In a hobby servo this compound gear drives the output. Heights in mm from the gear it stands on.

It turns on a fixed 1.5 steel pin, at 160 rpm. On one side, 11 away, is the output wheel: 30 teeth, module 0.55, 25°, shifted in by 0.25 module and 0.05 module thinner, heights 0 to 4.4. Above its teeth that wheel has a hub of 3.44 radius. On the opposite side, 9 away, is the driver: 8 teeth, module 0.5, 25°, shifted out by 0.3 module and 0.2 module thicker, heights 4.55 to 8.2. Below 4.55 it widens to 4.8 radius.

A boss of the cover, 3.6 across, holds the pin's top and comes down to 6.5. The roof elsewhere is at 8.5 or higher. Ratios are 3.5 in and 3 out.

At stall the teeth carry 26 N in and 59 N out. This gear is lowered in last, between its two mates. We need 100,000 a year.

The output teeth decide the material. 59 N on a 4.4 mm face gives 59 / (4.4 x 0.55 x 0.35) = 70 MPa, more than unfilled acetal's yield of about 65. Glass-filled nylon carries it, at about 110 when moist.

The pinion has 10 teeth and is 4.9 mm long, so it covers the output's whole face. The 28-tooth wheel sits on top, 3.3 mm thick and 14.7 across. It passes the output's hub by 11 - 7.35 - 3.44 = 0.2 mm, so it cannot be larger.

The cover's boss comes down into the wheel's height, so the wheel is a cup, 9.2 mm across and 1.8 deep. This still leaves 6.4 mm of bore. The lower tips of the pinion are chamfered, because it slides into mesh last.

The gear is moulded with its gate across the bore, which keeps weld lines out of the teeth; the bore is then reamed to 1.53 mm.

The model, in CadQuery:

```python
"""Third gear. Its wheel is a cup, into which the cover's boss reaches down.

Constants in _Z are heights above the base of the servo's case; the gear itself is drawn from 0, which lies at GEAR_3_Z there.
"""

from math import acos, cos, pi, radians, sin, tan
import cadquery as cq

EDGE_R = 0.5
GEAR_PLAY = 0.03
END_PLAY = 0.1
LEAD_IN = 0.3
MESH_3 = (0.5, 8, 28, 25, 0.3, 0.2)
MESH_4 = (0.55, 10, 30, 25, 0.25, 0.05)
BACKLASH = 0.03  # in each mesh, half from each gear; with the bores' play it makes 1 degree at the horn


def centres(mesh):
    return mesh[0] * (mesh[1] + mesh[2]) / 2


def wheel_tip_r(mesh):
    return mesh[0] * (mesh[2] / 2 + 1 - mesh[4])


PIN_D = 1.5
PIN_LEAD_IN = 0.2
THRUST_Z = 25
LONG_BOSS_Z = 35.2
SHORT_BOSS_Z = 37
GEAR_BORE, GEARS_TOP_Z, WHEEL_GAP = PIN_D + GEAR_PLAY, SHORT_BOSS_Z - END_PLAY, 0.35
GEAR_1_Z, GEAR_1_FACE = THRUST_Z + END_PLAY, 0.9
GEAR_2_Z = GEAR_1_Z + GEAR_1_FACE + WHEEL_GAP
GEAR_2_FACE = 2
GEAR_3_Z, GEAR_3_FACE, GEAR_3_RIM_D = GEAR_2_Z + GEAR_2_FACE + WHEEL_GAP, 3.3, 9.2


def polar(r, angle):
    return r * cos(angle), r * sin(angle)


def turned(points):
    """Revolves a half section of (radius, z) about the Z axis."""
    return cq.Workplane("XZ").polyline(points).close().revolve(360, (0, 0), (0, 1))


def socket(d, mouth_z, floor_z, lead=LEAD_IN):
    """A round hole with a lead-in at its mouth, as a solid to cut away."""
    way = 1 if floor_z > mouth_z else -1
    return turned([(0, mouth_z), (d / 2 + lead, mouth_z), (d / 2, mouth_z + way * lead), (d / 2, floor_z), (0, floor_z)])


def gear_outline(module, teeth, pressure_angle, shift, thicker, z, turn=0):
    """Involute teeth with rounded roots; one tooth points along +x before the outline is turned."""
    pressure = radians(pressure_angle)
    pitch_r = module * teeth / 2
    base_r, tip_r, root_r = pitch_r * cos(pressure), pitch_r + module * (1 + shift), pitch_r - module * (1.25 - shift)
    foot_r = max(base_r, root_r + 0.35 * module)
    thickness = pi / 2 + 2 * shift * tan(pressure) + thicker - BACKLASH / module / 2
    radii = [foot_r + (tip_r - foot_r) * (k / 4) ** 1.5 for k in range(5)]
    flank = [(r, thickness / teeth + tan(pressure) - pressure - tan(acos(base_r / r)) + acos(base_r / r)) for r in radii]
    step = 2 * pi / teeth
    outline = cq.Workplane("XY", origin=(0, 0, z)).moveTo(*polar(foot_r, radians(turn) - flank[0][1]))
    for k in range(teeth):
        middle = k * step + radians(turn)
        rising = [polar(r, middle - half) for r, half in flank]
        falling = [polar(r, middle + half) for r, half in reversed(flank)]
        outline = (
            outline.spline(rising[1:], includeCurrent=True)
            .threePointArc(polar(tip_r, middle), falling[0])
            .spline(falling[1:], includeCurrent=True)
            .threePointArc(polar(root_r, middle + step / 2), polar(foot_r, middle + step - flank[0][1]))
        )
    return outline.close()


def pinion_outline(mesh, z):
    """It has a gap along +x if its wheel has a tooth along -x."""
    module, teeth, wheel_teeth, angle, shift, thicker = mesh
    return gear_outline(module, teeth, angle, shift, thicker, z, 0 if wheel_teeth % 2 else 180 / teeth)


def wheel_outline(mesh, z):
    module, _, teeth, angle, shift, thicker = mesh
    return gear_outline(module, teeth, angle, -shift, -thicker, z)


def pinion_lead_in(mesh, end_z, way):
    """Chamfers the tips at the end of a pinion that slides into mesh; the teeth run from there up (way 1) or down (-1)."""
    tip_r = centres(mesh) - wheel_tip_r(mesh) + 2 * mesh[0]
    return turned([(tip_r - LEAD_IN, end_z), (tip_r + LEAD_IN, end_z), (tip_r + LEAD_IN, end_z + way * 2 * LEAD_IN)])


top, web_z = GEARS_TOP_Z - GEAR_3_Z, LONG_BOSS_Z - END_PLAY - GEAR_3_Z

pinion = pinion_outline(MESH_4, 0).extrude(top - GEAR_3_FACE).cut(pinion_lead_in(MESH_4, 0, 1))
wheel = wheel_outline(MESH_3, top - GEAR_3_FACE).extrude(GEAR_3_FACE)
cup = (
    turned([(0, top), (0, web_z), (GEAR_3_RIM_D / 2, web_z), (GEAR_3_RIM_D / 2 + LEAD_IN, top)])
    .faces("<Z")
    .edges()
    .fillet(EDGE_R)
)

result = pinion.union(wheel).cut(cup).cut(socket(GEAR_BORE, 0, web_z, lead=PIN_LEAD_IN))
```
